First to meet the gas in a 50 l/s turbo pump is the top disc of the rotor. It also holds the turning half of the magnetic bearing. Heights are from the underside of its hub.
- Steel shaft, 14.04 mm, with a head 16.6 mm across and 1.8 mm thick that clamps the disc from above at 4.5 mm.
- Three brittle magnet rings, 19.08 mm outside, stacked from 7.8 to 16.8 mm. They are pushed up with about 27 N.
- An aluminium keeper ring, 19.06 mm, above them up to 20.5 mm. Both must stay tight at speed and at 100 °C.
- Fixed spokes above, from 21.5 mm. Fixed vanes below, from 1 to 4.2 mm, with a 28 mm opening.
- Fixed wall round the blades: bore 66 mm.
- Balancing adds M2 set screws from above, at any of eight angles.
- 90,000 rpm, clockwise from above, in high vacuum.
- 300 a year.

Thin gas needs a wide, open entrance. Sixteen blades at 40°, 6 mm high, run from radius 14 to 32.5 mm. That annulus of 27 cm² would pass 27 × 11.8 = 320 l/s as an open hole, so the pump may lose five molecules in six and still reach 50 l/s.

The blades pull at their roots with 2810 × 9425² × (0.0325² - 0.014²)/2 = 107 MPa. I choose 7075-T6, turn the body from bar and mill the blades on five axes.

A cup rises inside the blades to 20.5 mm, 1 mm below the spokes. Its 19.00 mm bore grips the magnets by 0.08 mm. Warming by 80 K opens it by at most 19 × 80 × 23e-6 = 0.035 mm, and the rest is there for speed. The wall is 4.5 mm thick and has room for eight M2 balance holes in its rim.

Under the magnets a 17 mm recess takes the shaft's head. The bore is honed to 14.00 mm, 0.04 mm tight.

CAD program (CadQuery, mm):

```python
"""Inlet disc."""

import cadquery as cq

C = 0.3  # edge break
STAGES = 6
STAGE = 9
STACK_Z = 52
TIP_R = 32.5
BLADE_T = 0.8
BLADE_Z = 5
HUB_R = 10
INLET_BLADES = (16, 40, 14, 6)
SHAFT_R = 7
SHAFT_HEAD_R = 8.3
SHAFT_HEAD_Z = (100.5, 102.3)
BALANCE_HOLES, BALANCE_DEPTH = 8, 2.6  # M2, in the rim of the cup
MAGNET_Z = 103.5
SPIN_R = (7, 9.5)
CUP_TOP = 116.5
OFFSET = 0.3
TOP_DISC_Z = STACK_Z - 1 + (STAGES - 1) * STAGE
THREAD = {2: (0.4, 1.6)}

count, angle, root, height = INLET_BLADES
top = CUP_TOP - TOP_DISC_Z
magnet_z = MAGNET_Z + OFFSET - TOP_DISC_Z
head_z = SHAFT_HEAD_Z[0] - TOP_DISC_Z

INLET_DISC = [
    (SHAFT_R + C, 0),
    (HUB_R, 0),
    (HUB_R, BLADE_Z),
    (root, BLADE_Z),
    (root, top),
    (SPIN_R[1] + C, top),
    (SPIN_R[1], top - C),
    (SPIN_R[1], magnet_z),
    (SHAFT_HEAD_R + 0.2, magnet_z),
    (SHAFT_HEAD_R + 0.2, head_z),
    (SHAFT_R + C, head_z),
    (SHAFT_R, head_z - C),
    (SHAFT_R, C),
]

hub = cq.Workplane("XZ").polyline(INLET_DISC).close().revolve(360, (0, 0, 0), (0, 1, 0))

# The disc turns clockwise seen from the inlet, with the upper edge of each blade ahead.
blade_ring = (
    cq.Workplane("XY", origin=(0, 0, BLADE_Z))
    .circle(TIP_R)
    .circle(root - 1)
    .extrude(height)
)
blade = (
    cq.Workplane("XY")
    .box(TIP_R, 20, BLADE_T)
    .rotate((0, 0, 0), (1, 0, 0), -angle)
    .translate((TIP_R / 2 + 2, 0, BLADE_Z + height / 2))
    .intersect(blade_ring)
)
blades = (
    cq.Workplane("XY")
    .polarArray(0, 0, 360, count)
    .eachpoint(lambda loc: blade.val().moved(loc))
)

pitch, core = THREAD[2]
result = (
    hub.union(blades)
    .copyWorkplane(cq.Workplane("XY", origin=(0, 0, top)))
    .polarArray((SPIN_R[1] + root) / 2, 0, 360, BALANCE_HOLES)
    .cboreHole(core, 2, BALANCE_DEPTH, BALANCE_DEPTH + 3 * pitch)
)
```
